Behind a force sensor, an actuator's rear eye is held off by this part. An M8 × 1 stud, 35 mm long, runs through it: 9.5 mm is screwed into the sensor and 7 mm into the eye. The sensor's flat face is 21 mm across and the flat of the eye's foot 19.5 × 23 mm. Tightening leaves about 13 kN in the stud. In use the joint then sees up to 8,000 N, push and pull, and 3.5 N m of twist. It must not open or work loose. The part is exposed to indoor air, and 400 are needed a year.

Stud length less its two engagements leaves 18.5 mm, which is the stem's length. It is a plain sleeve, turned from 42CrMo4 and chromed.

The bore is 8.2 mm, free on the stud. The outside, 14 mm, is chosen for stiffness. It gives 101 mm² of steel against the stud's 39 mm², so the stud feels only some 28% of each load swing. With 13 kN of preload against an 8 kN pull, the faces stay shut and carry the twist by friction.

At the chamfered ends 80 mm² remains. In the worst push, taking preload and load together, that is 21,000 / 80 = 262 MPa, which rules out soft steel. The chamfers are only 0.3 mm, to keep that area.

The model, in OpenSCAD:

```openscad
// Stem. A sleeve, which its stud clamps between the force sensor and the rear eye.

$fn = 96;

edge = 0.3;
stem_d = 14;
stem_len = 18.5;
stem_bore = 8.2;

// Half section of a ring, with all four corners chamfered.
module ring_section(bore, outside, z0, z1, edge = edge) {
    polygon([
        [bore / 2 + edge, z0],
        [outside / 2 - edge, z0],
        [outside / 2, z0 + edge],
        [outside / 2, z1 - edge],
        [outside / 2 - edge, z1],
        [bore / 2 + edge, z1],
        [bore / 2, z1 - edge],
        [bore / 2, z0 + edge]
    ]);
}

module stem() {
    rotate_extrude()
        ring_section(stem_bore, stem_d, 0, stem_len);
}

stem();
```
